This is the lower half of a quadcopter's body; 500 a year. Datum: seam plane z 0, midway between rotor axes at x, y ±240; nose toward -y; mm.

- Upper half, same outline: bonded at z 0.
- Four carbon tubes, 28 across, in the seam, 28 to 230 from each rotor axis, 31° to x. A plate tying them has its underside at z -1.7.
- Underside, z -62: landing gear, M5 at (±35, ±116); camera, M3, 26 square about y -62; payload, M3, 70 x 50 about y 36; socket M12 at (10, -97); vent 12 at (0, 103).
- Deck: M3 at x ±35, y 0 and ±91, z -54.5.
- Pod covers, 45 across, at z -19.
- Tail: M12 at x ±20, button 8 between, z -42; aerial M6, z -19.

Loads: 32 N lift per rotor, 74 N on camera or payload screws, 115 N per landing screw. Rain, -20 to 45 °C.

Hull, arms and pods in one curved skin call for a moulding, and 500 a year carries the mould. PPS-GF40 is stiff and damp air does not soften it. The wall is only 1 mm, because the tubes carry the arms' bending.

Thin ribs do the rest. Saddles 0.8 thick hold each tube with a 0.1 glue gap, and a bed 16 long near the pod bonds it more firmly. Knees rise from the belly to the plate, so the flat floor cannot flex alone.

Every screw on the underside goes into an insert in a boss that stands on a rib. These holes are blind, so no rain enters through them. A tongue 1.5 high locates the upper half and gives the glue a lap.

Each pod has a collar for its cover, with slots 3 wide that let water out. The slots start 1.3 above the pod's floor, so about 3 ml stays in each pod until it dries. The tail's holes lie across the mould's opening direction, so they are drilled afterwards.

The model, in build123d:

```python
"""Lower shell."""

import functools
from math import radians, tan
from build123d import *

ROTOR = 240                         # each rotor axis from the centre, along x and y
BELLY, SEAM, TOP = 207, 269, 307    # heights; the arms' axes lie in the seam
DRAFT = 1
SHELL_WALL = 1
ROOT_PLIES = 6
HULL = [                            # height, half width, half length, corner radius
    (169, 46, 123, 16), (189, 50, 127, 18), (209, 55, 131, 20), (229, 60, 135, 22), (249, 65, 138, 24), (269, 68, 140, 26),
    (289, 65, 138, 26), (309, 58, 134, 26), (329, 48, 128, 24), (349, 36, 121, 22)]
ARM_ANGLE, ARM_LENGTH, ARM_TIP_R, ARM_ROOT_R = 31, 245, 14.5, 19.5
ROOT_BLEND, POD_BLEND, SHOULDER_R, CHINE_R = 56, 4, 7, 4
POD_R, POD_BOTTOM, POD_TOP, POD_TAPER, POD_FOOT_R, POD_HEAD_R = 39.5, 250, 316, 2.5, 5, 6
LAP_HEIGHT, LAP_LIP, GLUE_GAP, LAP_TAPER = 1.5, 0.5, 0.1, 0.05   # the bonded lap joint, which closes the skin; spars and frame carry the arms
RIB, GUSSET_T, RIB_REACH, POD_SADDLE, POD_GUSSET, SADDLES, BULKHEADS = 0.8, 1.6, 45, 29, 42, (100, 165), (200, 227)     # round each spar, from the rotor's axis
SPAR_D = 28
SPAR_GAP = 0.1
BED, BED_L = 48, 16                 # where it leaves the pod the spar is bonded all round in a bed, which takes the skin's pull in frost
FRAME_T = 3.42
COVER_D = 45
COVER_RECESS = 2.3
COVER_BORE = 41
COVER_COLLAR = 10
DRAIN_W = 3
M3_INSERT, M5_INSERT = (4, 5), (6, 8)                            # outside diameter, length
M3_BOSS_D = 8
M5_BOSS_D = 10.5
M5_BOSS_H = 12
COLLAR_WALL = 1.2
PAYLOAD_SCREWS, PAYLOAD_Y = (70, 50), 36             # four M3 inserts in a clear face behind the gimbal's sweep; a payload there and the gimbal balance each other
PANEL_HOLE_D = 12.2
PANEL_FITTED = 0.8
PANEL_SAG = 0.1
GIMBAL_SOCKET_AT = (10, -97)                         # ahead of the deck, where its back has room
TAIL_Z, TAIL_PITCH = 227, 20                         # payload socket, arming button and power switch in a row, 110 under the blades and between their discs
BUTTON_HOLE_D = 8.1
VENT_AT = (0, 103)
VENT_HOLE_D = 12
TAIL_AERIAL_Z = 250
AERIAL_HOLE_D = 6.2
BELLY_RIBS, KNEES, KNEE_X = (-75, -49, 0, 11, 61, 91), (-91, 0, 91), (45, 61)                # ribs from wall to wall; knees from the belly up to the arm frame
DECK_Z = 214.5
POST_X = 35
POST_YS = (-91, 0, 91)
BOW_Y = 116
BOW_SCREWS = 70
BOW_THREAD = 9.5
PAN_Y = -62
BLOCK_SCREWS = 26
ON_BASE = (Align.CENTER, Align.CENTER, Align.MIN)


def disc(plane, d, spots=((0, 0),)):
    with BuildSketch(plane) as sketch:
        with Locations(*spots):
            Circle(d / 2)
    return sketch.sketch


def corners(across, along, x=0, y=0):
    return [(x + i * across / 2, y + j * along / 2) for i in (-1, 1) for j in (-1, 1)]


def level(z):
    return Plane.XY.offset(z - SEAM)


def pod_place(side=1, end=-1, z=0):
    """On a rotor's axis, with x along the arm toward the hull."""
    return Location((side * ROTOR, end * ROTOR, z), (0, 0, 90 + side * (90 + end * ARM_ANGLE)))


def pod_level(z):
    return Plane(pod_place(z=z - SEAM))


def hull_section(z, w, l, r, wall):
    """A quarter of the hull's plan: a slightly bowed flank, a round corner and a flat nose."""
    w, l, r, z = w - wall, l - wall, r - wall, z - SEAM
    past = 12
    points = [(w - 0.04, past), (w, 0), (w - 0.5, -0.3 * l), (w - 2, -0.6 * l), (w - 4, r + 2 - l), (w - 4 - 0.32 * r, 1 + 0.3 * r - l), (w - 5 - r, 1.2 - l), (0, -l), (-past, 0.1 - l)]
    flank = Edge.make_spline([(x, y, z) for x, y in points], parameters=[-past, 0, 42, 84, 110, 130, 150, 184, 184 + past])
    return Face(Wire([flank, Edge.make_line(flank @ 1, (-past, past, z)), Edge.make_line((-past, past, z), flank @ 0)]))


def on_hull(x, z, end, wall=0):
    """A place on the nose (-1) or the tail (1), with z outward and y up; with a wall, on its inner face."""
    hull = Solid.make_loft([hull_section(*row, wall).outer_wire() for row in HULL])
    point, normal = min(hull.faces().sort_by(SortBy.AREA)[-1].find_intersection_points(Axis((abs(x), 0, z - SEAM), (0, -1, 0))), key=lambda hit: hit[0].Y)
    out = Vector(normal.X * ((x > 0) - (x < 0)), -end * normal.Y, normal.Z)
    return Location(Plane((x, -end * point.Y, z), x_dir=Vector(0, 0, 1).cross(out), z_dir=out))


def pod_body(wall):
    r, lean, low, high = POD_R - wall, tan(radians(POD_TAPER)), POD_BOTTOM + wall - SEAM, POD_TOP - wall - SEAM
    with BuildPart() as pod:
        with BuildSketch(Plane.XZ) as outline:
            Polygon((0, low), (r + lean * low, low), (r, 0), (r - lean * high, high), (0, high), align=None)
            fillet(outline.vertices().sort_by(Axis.X)[-1], 30 - wall)
            fillet(outline.vertices().group_by(Axis.Y)[0].sort_by(Axis.X)[-1], POD_FOOT_R - wall)
            fillet(outline.vertices().group_by(Axis.Y)[-1].sort_by(Axis.X)[-1], POD_HEAD_R - wall)
        revolve(axis=Axis.Z)
    return pod_place() * Rot(0, 0, 180) * pod.part


@functools.cache
def skin(wall):
    """The front left quarter of hull, arm and pod as one solid; with a wall, the room inside it."""
    pod, arm = pod_body(wall), pod_level(SEAM)
    with BuildPart() as quarter:
        loft([hull_section(*row, wall) for row in HULL])
        with Locations(Plane(arm.origin, x_dir=-arm.y_dir, z_dir=arm.x_dir)):
            Cone(ARM_TIP_R - wall, ARM_ROOT_R - wall, ARM_LENGTH, align=ON_BASE)
        fillet(quarter.edges(Select.NEW), ROOT_BLEND + wall - (ROOT_PLIES if wall else 0))
        for z, keep, radius in ((BELLY + wall, Keep.TOP, CHINE_R), (TOP - wall, Keep.BOTTOM, SHOULDER_R)):
            split(bisect_by=level(z), keep=keep)
            flat = quarter.faces().filter_by(Plane.XY).sort_by_distance(level(z).origin)[0]
            fillet(flat.edges().filter_by(GeomType.LINE, reverse=True), radius - wall)
        split(bisect_by=Plane.YZ)
        split(bisect_by=Plane.XZ)
        add(pod)
        fillet([e for e in quarter.edges().filter_by(GeomType.BSPLINE) if e.center().X > ROTOR - 2 * POD_R], POD_BLEND + wall)
    return quarter.part


def seam_outline(inset):
    """The quarter's plan in the seam, drawn in by so much from the skin."""
    plan = skin(0).split(Plane.XY, Keep.TOP).faces().filter_by(Plane.XY).sort_by(Axis.Z)[0]
    rim = [e for e in plan.edges() if e.center().X > 1 and e.center().Y < -1]
    here, lines = Vector(0, plan.vertices().group_by(Axis.X)[0].sort_by(Axis.Y)[0].Y), []
    start = here + Vector(0, inset)
    while rim:
        edge = min(rim, key=lambda e: min((e @ 0 - here).length, (e @ 1 - here).length))
        rim.remove(edge)
        way = 1 if (edge @ 0 - here).length < (edge @ 1 - here).length else -1
        steps = [k / 16 for k in range(17)][::way]
        points = [edge @ t + Vector(0, 0, way * inset).cross(edge % t) for t in steps[1:]]
        here = edge @ steps[-1]
        end = points[-1] if rim else Vector(here.X - inset, 0)
        lines.append(Edge.make_spline([Vector(p.X, p.Y) for p in (start, *points[:-1], end)]))
        start = Vector(end.X, end.Y)
    return Face(Wire([*lines, Edge.make_line(start, (0, 0)), Edge.make_line((0, 0), lines[0] @ 0)]))


def arm_ribs(way):
    """Above (1) or below (-1) the seam: the spar's saddles and bed, two bulkheads that reach from the skin to the arm frame, and gussets in the pod and at the arm's root."""
    arm = pod_level(SEAM)
    open_foot, frame_foot = (1, FRAME_T / 2 + GLUE_GAP) if way > 0 else (-2 * LAP_HEIGHT, FRAME_T / 2)
    def foot(z):
        return Plane(arm.origin + Vector(0, 0, way * z), x_dir=arm.x_dir, z_dir=(0, 0, way))
    with BuildPart() as ribs:
        for z, length, stations in ((open_foot, RIB, (POD_SADDLE, *SADDLES)), (open_foot, BED_L, (BED,)), (frame_foot, RIB, BULKHEADS)):
            with BuildSketch(foot(z)):
                with Locations([(s, 0) for s in stations]):
                    Rectangle(length, 2 * RIB_REACH)
            extrude(amount=SEAM - BELLY, taper=-DRAFT / 2)
        with BuildSketch(foot(SPAR_D / 2 - 1)):
            for start, end in ((POD_SADDLE, POD_GUSSET), (SADDLES[-1], BULKHEADS[-1])):
                with Locations((start, 0)):
                    Rectangle(end - start, GUSSET_T, align=(Align.MIN, Align.CENTER))
        extrude(amount=SEAM - BELLY, taper=-DRAFT / 2)
        with BuildSketch(Plane(arm.origin, x_dir=(0, 0, -way), z_dir=arm.x_dir)):
            with Locations((SPAR_D / 2, 0)):
                SlotCenterToCenter(SPAR_D, SPAR_D + 2 * SPAR_GAP)
        extrude(amount=ARM_LENGTH, mode=Mode.SUBTRACT)
    return ribs.part


def whole(front, rear):
    """A half shell from its two left quarters."""
    with BuildPart() as shell:
        add(front)
        mirror(rear, Plane.XZ)
        mirror(about=Plane.YZ)
    return shell.part


PAYLOAD_SOCKET, SWITCH = [on_hull(side * TAIL_PITCH, TAIL_Z, 1) * Pos(0, 0, PANEL_FITTED - PANEL_SAG) for side in (-1, 1)]
BUTTON, TAIL_AERIAL = [on_hull(0, z, 1) * Pos(0, 0, PANEL_SAG) for z in (TAIL_Z, TAIL_AERIAL_Z)]
TAIL_HOLES = [(PAYLOAD_SOCKET, PANEL_HOLE_D), (BUTTON, BUTTON_HOLE_D), (SWITCH, PANEL_HOLE_D), (TAIL_AERIAL, AERIAL_HOLE_D)]
BLOCK_HOLES = corners(BLOCK_SCREWS, BLOCK_SCREWS, y=PAN_Y)
PAYLOAD_HOLES = corners(*PAYLOAD_SCREWS, y=PAYLOAD_Y)


def belly_ribs(end):
    """Those of the front (-1) or rear (1) quarter. Each insert's boss stands on a rib.."""
    top, reach, shelf = DECK_Z - 0.5, 80, SEAM - FRAME_T / 2
    with BuildPart() as ribs:
        with BuildSketch(level(top)):
            with Locations((POST_X, 0)):
                Rectangle(RIB, 4 * reach)
            with Locations([(0, -end * y) for y in BELLY_RIBS if end * y >= 0]):
                Rectangle(2 * reach, RIB)
            with Locations([(POST_X, y) for y in (-BOW_Y, KNEES[0])]):
                Rectangle(reach, RIB, align=(Align.MIN, Align.CENTER))
        extrude(amount=BELLY - top, taper=-DRAFT / 2)
        with BuildPart():
            with BuildSketch(level(shelf)):
                with Locations([(0, y) for y in KNEES]):
                    Rectangle(2 * reach, RIB)
            extrude(amount=BELLY - shelf, taper=-DRAFT / 2)
            split(bisect_by=Plane((KNEE_X[0], 0, top - SEAM), z_dir=(shelf - top, 0, KNEE_X[0] - KNEE_X[1])))
    return ribs.part


def lower_quarter(end):
    outside, inside, ribs = skin(0), skin(SHELL_WALL), [arm_ribs(-1), belly_ribs(end)]
    tongue = [seam_outline(LAP_LIP + GLUE_GAP), Pos(0, 0, LAP_HEIGHT) * seam_outline(LAP_LIP + GLUE_GAP + LAP_TAPER)]
    collar, posts, bow = POD_BOTTOM + COVER_COLLAR, [(POST_X, y) for y in POST_YS], [(BOW_SCREWS / 2, -BOW_Y)]
    face = [(x, -end * y) for x, y in (BLOCK_HOLES if end < 0 else PAYLOAD_HOLES) if x > 0]                     # the gimbal's or the payload's inserts
    with BuildPart() as room:
        add(inside)
        split(bisect_by=Plane.XY, keep=Keep.BOTTOM)
        extrude(room.faces().filter_by(Plane.XY).sort_by(Axis.Z)[-1], LAP_HEIGHT + 1)
        extrude(disc(pod_level(POD_BOTTOM), COVER_D + 3 * SHELL_WALL), COVER_RECESS + COLLAR_WALL, taper=3, mode=Mode.SUBTRACT)      # the cover's seat and collar
        extrude(disc(pod_level(collar), COVER_BORE + 2 * COLLAR_WALL), -COVER_COLLAR, taper=-DRAFT, mode=Mode.SUBTRACT)
        add(ribs, mode=Mode.SUBTRACT)
        extrude(disc(level(DECK_Z), M3_BOSS_D, posts), BELLY - DECK_Z, taper=-DRAFT, mode=Mode.SUBTRACT)
        extrude(disc(level(BELLY + M5_BOSS_H), M5_BOSS_D, bow), -M5_BOSS_H, taper=-DRAFT, mode=Mode.SUBTRACT)
        extrude(disc(level(DECK_Z - 0.5), M3_BOSS_D, face), BELLY - DECK_Z, taper=-DRAFT, mode=Mode.SUBTRACT)
    with BuildPart() as quarter:
        add(outside)
        split(bisect_by=Plane.XY, keep=Keep.BOTTOM)
        loft(tongue, ruled=True)
        add(room.part, mode=Mode.SUBTRACT)
        extrude(disc(pod_level(POD_BOTTOM + COVER_RECESS), COVER_D + 0.4), -COVER_RECESS, taper=-3, mode=Mode.SUBTRACT)
        extrude(disc(pod_level(collar), COVER_BORE), -COVER_COLLAR, taper=DRAFT, mode=Mode.SUBTRACT)
        with BuildSketch(pod_level(POD_BOTTOM + COVER_RECESS)):                                                # drain slots through the collar
            Rectangle(DRAIN_W, COVER_D + 3 * SHELL_WALL + 2)
        extrude(amount=COVER_COLLAR, taper=-DRAFT, mode=Mode.SUBTRACT)
        extrude(disc(level(BELLY), M3_INSERT[0], face), M3_INSERT[1] + 0.6, mode=Mode.SUBTRACT)
        extrude(disc(level(DECK_Z), M3_INSERT[0], posts), -M3_INSERT[1] - 1, mode=Mode.SUBTRACT)
        extrude(disc(level(BELLY), M5_INSERT[0], bow), M5_INSERT[1] + 0.4, mode=Mode.SUBTRACT)
        extrude(disc(level(BELLY), M5_INSERT[0] - 0.3, bow), BOW_THREAD + 1, taper=DRAFT, mode=Mode.SUBTRACT)  # room for the screw's tip
    return quarter.part


def lower_moulding():
    closed = whole(lower_quarter(-1), lower_quarter(1))
    with BuildPart() as shell:
        add(closed)
        for d, spot in ((PANEL_HOLE_D, GIMBAL_SOCKET_AT), (VENT_HOLE_D, VENT_AT)):
            extrude(disc(level(BELLY), d, [spot]), SHELL_WALL, mode=Mode.SUBTRACT)
    return shell.part


moulding = lower_moulding()
with BuildPart() as shell:
    add(moulding)
    for place, d in TAIL_HOLES:
        extrude(disc(Plane(Pos(0, 0, -SEAM) * place), d), 3 * SHELL_WALL, both=True, mode=Mode.SUBTRACT)

result = shell.part
```
